One reduction gear serves three greased gearboxes of a robot vacuum cleaner, two for the wheels and one for the roller, so 300,000 are needed a year. It turns on a fixed 2 mm steel pin; measured along the pin from the case's seat, a brass motor pinion (module 0.5, 12 teeth, profile shift +0.3) lies at 0 to 3.8 mm, 15 mm away, and drives it at 4:1. It drives a nylon wheel of module 0.6 and shift -0.3: in the wheel gearboxes 48 teeth, 18 mm away, at 3.8 to 7.3 mm, and in the roller's 40 teeth, 15.6 mm away, at 3.8 to 8.8 mm, with the cover's face at 9.0 mm or more; the roller is the worst case, with 0.12 N·m in a jam, 0.027 N·m in normal use and 2,000 rpm.

The centre distances fix the teeth: 48 of module 0.5 for the motor, and 12 of module 0.6 for the nylon wheels. Acetal runs well against both brass and nylon, and moulding makes both sets of teeth in one piece.

The large wheel is 3 mm wide, so it stays clear of the nylon wheel that starts at 3.8 mm. The small teeth are 5.6 mm wide to serve the wider roller mate. The whole gear is 8.6 mm long and floats 0.4 mm in the tighter case.

In a jam the small teeth carry 0.12 / 0.0036 = 33.3 N. Their roots have a radius of 0.2 mm; with the form factor of about 0.275 that this gives, that is 33.3 / (4.8 x 0.6 x 0.275) = 42 MPa, bearable briefly; normal use gives about 9.5 MPa. The small teeth have a shift of +0.3 for a thicker root. Sharp roots would lower the factor to about 0.22, so a jam would give about 53 MPa, and acetal cracks easily from a sharp corner.

A recess leaves a 1.8 mm web, so the wheel cools evenly. The 2.2 mm bore runs freely on the pin.

The part in build123d (millimetres):

```python
"""First gear."""

import math
from build123d import *

DRAFT = 0.6
SIDES = (1, -1)  # the two flanks of a tooth
SHIFT, BACKLASH = 0.3, 0.06
FIRST_WHEEL, FIRST_PINION = (0.5, 48, -SHIFT), (0.6, 12, SHIFT)
PINION_ROOT_R = 0.2  # acetal cracks easily from a sharp root
PIN_BORE = 2.2


def step(point, distance, angle):
    return point[0] + distance * math.cos(math.radians(angle)), point[1] + distance * math.sin(math.radians(angle))


CUT = Mode.SUBTRACT
ASIDE = Mode.PRIVATE


def discs(points, d):
    with BuildSketch() as sketch, Locations(*[tuple(p[:2]) for p in points]):
        Circle(d / 2)
    return sketch.sketch


def teeth(module, count, shift, root_r=0.0):
    """Spur teeth of 20 degrees, the first on +x; each flank is an arc through three points of its involute, and the roots are rounded by root_r."""
    pressure, pitch = math.radians(20), module * count / 2
    base, tip, root = pitch * math.cos(pressure), pitch + module * (1 + shift), pitch - module * (1.25 - shift)
    involute = lambda angle: math.tan(angle) - angle
    half = (math.pi * module / 2 + 2 * shift * module * math.tan(pressure) - BACKLASH) / (2 * pitch) + involute(pressure)
    low = max(root, base)
    edges = []
    for k in range(count):
        at = lambda r, side, tooth=k: step((0, 0), r, 360 * tooth / count + side * math.degrees(half - involute(math.acos(min(base / r, 1)))))
        for side in SIDES:
            edges.append(Edge.make_three_point_arc(at(low, side), at((low + tip) / 2, side), at(tip, side)))
            if root < low:
                edges.append(Edge.make_line(at(root, side), at(low, side)))
        edges += [Edge.make_line(at(tip, -1), at(tip, 1)), Edge.make_line(at(root, 1), at(root, -1, k + 1))]
    face = Face(Wire(edges))
    return face.fillet_2d(root_r, [v for v in face.vertices() if math.hypot(v.X, v.Y) < root + 0.01]) if root_r else face


def level(axis, value):
    return {"z": Plane.XY.offset(value), "x": Plane.YZ.offset(value), "y": Plane.XZ.offset(-value)}[axis]


def pad(sketch, start, end, mode=Mode.ADD, axis="z", draft=DRAFT, r=0.0):
    """Extrudes an outline, or a list of them, from start to end along an axis, its walls leaning in toward the end, whose edges are rounded by r.
    The outline is drawn in (x, y) for z, in (y, z) for x, and in (x, z) for y."""
    first, last = level(axis, start), level(axis, end)
    way, solids = last.origin - first.origin, []
    for face in (f for s in (sketch if isinstance(sketch, list) else [sketch]) for f in s.faces()):
        solid = Solid.extrude(first * face, way)
        if draft and way.length > 2.5:
            walls = [f for f in solid.faces() if abs(f.normal_at().dot(first.z_dir)) < 0.5]
            solid = solid.draft(walls, Plane(first.origin, z_dir=way), draft)
        solids.append(solid.fillet(r, solid.edges().group_by(Axis(first.origin, way))[-1]) if r else solid)
    return Compound(solids) if mode == ASIDE else add(solids, mode=mode)


def bore(sketch, start, end, axis="z"):
    """Cuts a hole or a recess, without draft."""
    pad(sketch, start, end, CUT, axis, draft=0)


wheel = FIRST_WHEEL
wheel_wide = 3
pinion = FIRST_PINION
pinion_wide = 5.6

rim = wheel[0] * (wheel[1] / 2 - 4)
with BuildPart() as gear:
    pad(teeth(*wheel), 0, wheel_wide, draft=0)
    bore(discs([(0, 0)], 2 * rim) - discs([(0, 0)], 6), 0, wheel_wide - 1.8)
    pad(teeth(*pinion, PINION_ROOT_R), wheel_wide, wheel_wide + pinion_wide, draft=0)
    bore(discs([(0, 0)], PIN_BORE), 0, wheel_wide + pinion_wide)

result = gear.part
```
